A toy quadcopter holds its height with a small pressure sensor on its flight board. Light and moving air from the rotors disturb the reading, so the sensor needs a cover that still lets pressure through.

- Sensor: 2 × 2.5 mm, 0.95 mm high, with its port in the top face.
- The cover is held by the sensor's top face alone, and the port must stay open.
- The nearest solder joint lies 3.8 mm from the sensor's middle.
- The canopy slopes down beside the sensor: 2 mm outboard of its middle, the inside is about 3.3 mm above the sensor's top. It must not press on the cover.
- Indoor use, with falls from 850 mm.
- 60,000 a year.

Air has to reach the port slowly and evenly, which open-cell foam allows while it breaks up gusts and shades the chip. A steel-rule die cuts it from sheet in one stroke, so the shape is a plain prism.

The pad is 4 mm square. It overhangs the 2 × 2.5 mm sensor by 1 mm on two sides and 0.75 mm on the others, and stays off the nearby solder joints. At 2 mm thick it leaves more than 1 mm below the canopy, so nothing squeezes it onto the port. The corners have a 0.5 mm radius. Two narrow strips of adhesive beside the port hold it; foam this light puts almost no load on them in a fall.

The part in FreeCAD (millimetres):

```python
"""Barometer pad. Open-cell foam that keeps light and the rotors' wash from the barometer."""

import FreeCAD as App
import Part
from FreeCAD import Vector

FOAM_W, FOAM_T, FOAM_R = 4, 2, 0.5

pad = Part.makeBox(FOAM_W, FOAM_W, FOAM_T, Vector(-FOAM_W / 2, -FOAM_W / 2, 0))
upright = [e for e in pad.Edges if e.BoundBox.ZLength > FOAM_T / 2]
pad = pad.makeFillet(FOAM_R, upright)

result = pad
Part.show(result)
```
